The front half of the round floor on which a life-size standing figure seems to stand.

- Datum: centre of the base, at the deck's top face; y points rearward.
- Below it, 12 mm under the datum: a round skirt with bands 744 mm across, to be covered, and three steel posts of 16 mm at (±314.8, -114.6) and (0, -335). At the same height lies the flat steel plate that carries the figure's spacers; it reaches to x = ±198 and forward to y = -65.
- The rear half begins at y = 28.5.
- The figure's feet stand on 16 mm spacers that pass through the deck, the front ones at (±80.7, -35.4) and (±110.4, -31.7). Cables pass within 26 mm circles at (±88, 28). The soles of the shoes lie on the deck's top, at the datum, and cannot rise: steel foot plates on the spacers hold them down.
- It must come out forwards for service while the figure stands on its spacers, without tools and without being lifted.
- Load: its own weight; the figure does not rest on it.
- At most 800 mm across. Indoors. 20 a year.

The supports and the soles are 12 mm apart. A piece 12 mm thick has no play to slide: a sheet a few tenths of a millimetre over size jams under the soles. So the deck is 11.5 mm thick, and the excess is taken off the underside before the pockets are cut. It is drawn with its top at the datum; in place it settles onto the supports, which leaves 0.5 mm of play under the soles. I ask the designer of the rear half for the same 11.5 mm, or a step of 0.5 mm shows at the joint. I rout the piece from black ABS sheet, which needs no mould and no paint.

The outside is 756 mm, 6 mm beyond the bands all round. The straight edge lies at y = 27.5 and leaves a 1 mm joint.

To slide out past the spacers, the deck needs slots open to the rear, not holes. Each is 48 mm wide and runs 73 mm forward from the joint. That clears the spacers by 1.1 mm at the side, and the cables too.

Screws would need tools, so magnets of 15 × 5 mm are bonded into three pockets over the steel posts. The pockets are 5.2 mm deep. The magnets therefore sit 0.2 mm back from the underside and do not scrape as the deck slides. At least 5.8 mm of ABS stays above them.

Grooves 3 mm wide and 0.5 mm deep run across the top every 9 mm. The joint falls midway between two of them, so it reads as part of the pattern.

The model, in CadQuery:

```python
"""Deck front."""

import math
import cadquery as cq

DECK_D = 756
LEG_X, LEG_Y, TOE_OUT = 88, 28, 7

DECK_T = 11.5  # the supports and the soles are 12 apart: the rest is play to slide
RIB_PITCH = 9
RIB_W = 3
RIB_DEEP = 0.5
RIB_COUNT = 80
DECK_GAP = 1
DECK_POCKET = (15.1, 5.2)
POST_R = 335
SPACER_D = 16
FOOT_BOLT_Y = 62  # from the middle of the foot to its front bolts
NOTCH_W = 48

# The half disc in front of the seam. The top is z = 0.
seam_y = LEG_Y - DECK_GAP / 2
seam_x = math.sqrt((DECK_D / 2) ** 2 - seam_y**2)
deck = (
    cq.Workplane("XY")
    .moveTo(-seam_x, seam_y)
    .threePointArc((0, -DECK_D / 2), (seam_x, seam_y))
    .close()
    .extrude(-DECK_T)
)

# Notches under the soles let it slide out from under the standing figure.
toe = math.radians(TOE_OUT)
notch_x = LEG_X + FOOT_BOLT_Y * math.sin(toe)
notch_deep = FOOT_BOLT_Y * math.cos(toe) + SPACER_D / 2 + 4
notches = (
    cq.Workplane("XY")
    .pushPoints([(notch_x, LEG_Y), (-notch_x, LEG_Y)])
    .rect(NOTCH_W, 2 * notch_deep)
    .extrude(-DECK_T)
    .edges("|Z")
    .fillet(SPACER_D / 2)
)

# Pockets for the posts at 200, 270 and 340 degrees
pocket_d, pocket_deep = DECK_POCKET
pockets = (
    cq.Workplane("XY", origin=(0, 0, -DECK_T))
    .polarArray(POST_R, 200, 140, 3)
    .circle(pocket_d / 2)
    .extrude(pocket_deep)
)

# Grooves across the top
grooves = (
    cq.Workplane("XY", origin=(0, LEG_Y % RIB_PITCH, 0))
    .rarray(1, RIB_PITCH, 1, RIB_COUNT)
    .rect(2 * DECK_D, RIB_W)
    .extrude(-RIB_DEEP)
)

result = deck.cut(notches).cut(pockets).cut(grooves)
```
